- Carries the thrust of a ball nut into the vertical carriage of a screwdriving head.
- Datum: the screw's axis, at the level of the carriage's top edge.
- Carriage: a 12 mm plate whose middle is 18 mm ahead of the axis. The part stands on its top edge.
- Ball nut: body 22 mm, hanging down past the carriage's edge. Its flange, 42 × 30 × 8 mm, lies on top, 42 mm across the machine, with four 4.5 mm holes at 28 × 16 mm.
- A fixed plate stands 16 mm behind the axis, a fixed stop 32 mm to the left, and the carriage's side is 28 mm to the right.
- At the top of the stroke a fixed sensor on that plate begins 21.9 mm to the right of the axis and 7 mm above the carriage's edge.
- At the top of the stroke 35 mm is free above the carriage's edge, for this part, the nut's flange and its screw heads.
- Thrust: 450 N running, 680 N peak, up and down.
- 200 a year.

The thrust acts 18 mm behind the carriage plate's middle, so this is a short cantilever. I mill it from 6061-T6 plate in two set-ups: 42 × 41 mm and 16 mm high.

The narrowest section runs beside the bore and through two of the nut's screw holes, where about 19 mm of width is left. There 680 × 8 / (19 × 16² / 6) = 7 MPa, and through the sunk holes of the carriage's screws it is about 12 MPa, so the height serves the threads and stiffness more than strength.

Two M5 screws go down into the middle of the carriage's edge. An upward thrust levers about the front edge, 6 mm ahead of them, and pulls each with 4 × 680 / 2 = 1,360 N, which an M5 holds. Their heads are sunk 5.5 mm, because the nut's flange lies partly over them.

The bore is 22.05 mm, a close fit that centres the nut, and four M4 threads go right through. The back face stays 1 mm clear of the fixed plate, and the right side passes the sensor with 0.9 mm to spare.

CAD program (CadQuery, mm):

```python
"""Nut bracket.

The brief's datum, the screw's axis at the carriage's top edge, lies at x 22, y -16, z 70; x points right, y back and z up.
"""

import cadquery as cq

CLEARANCE = {3: 3.4, 4: 4.5, 5: 5.5, 6: 6.6, 8: 9}
COUNTERBORE = {3: 6.5, 4: 8, 5: 10, 6: 11}

THIN_PLATE = 12
GUIDE_TOP = 28
Z_CARRIAGE_H = 140
Z_CARRIAGE_Y = (-GUIDE_TOP - THIN_PLATE, -GUIDE_TOP)
SCREW_X = 22
SCREW_Y = -16
NUT_BRACKET_Z, NUT_D = (Z_CARRIAGE_H / 2, Z_CARRIAGE_H / 2 + 16), 22
NUT_BRACKET_SCREW_M, NUT_BRACKET_SCREW_GRIP = 5, 10.5
NUT_SCREW_M = 4

height = NUT_BRACKET_Z[1] - NUT_BRACKET_Z[0]
front, back = Z_CARRIAGE_Y[0] - 2, -1

part = (
    cq.Workplane("XY", origin=(SCREW_X, (front + back) / 2, NUT_BRACKET_Z[0]))
    .box(42, back - front, height, centered=(True, True, False))
)

# A bore with a lead-in chamfer.
part = (
    part.faces(">Z")
    .workplane(origin=(SCREW_X, SCREW_Y, NUT_BRACKET_Z[1]))
    .hole(NUT_D + 0.05)
    .faces(">Z")
    .edges("%CIRCLE")
    .chamfer(0.4)
)

# Counterbored holes for the screws into the carriage.
part = (
    part.faces(">Z")
    .workplane(origin=(SCREW_X, sum(Z_CARRIAGE_Y) / 2, NUT_BRACKET_Z[1]))
    .pushPoints([(-12, 0), (12, 0)])
    .cboreHole(
        CLEARANCE[NUT_BRACKET_SCREW_M],
        COUNTERBORE[NUT_BRACKET_SCREW_M],
        height - NUT_BRACKET_SCREW_GRIP,
    )
)

# Tapped holes for the nut's screws, through the bracket.
part = (
    part.faces(">Z")
    .workplane(origin=(SCREW_X, SCREW_Y, NUT_BRACKET_Z[1]))
    .rarray(28, 16, 2, 2)
    .hole(NUT_SCREW_M)
)

result = part
```
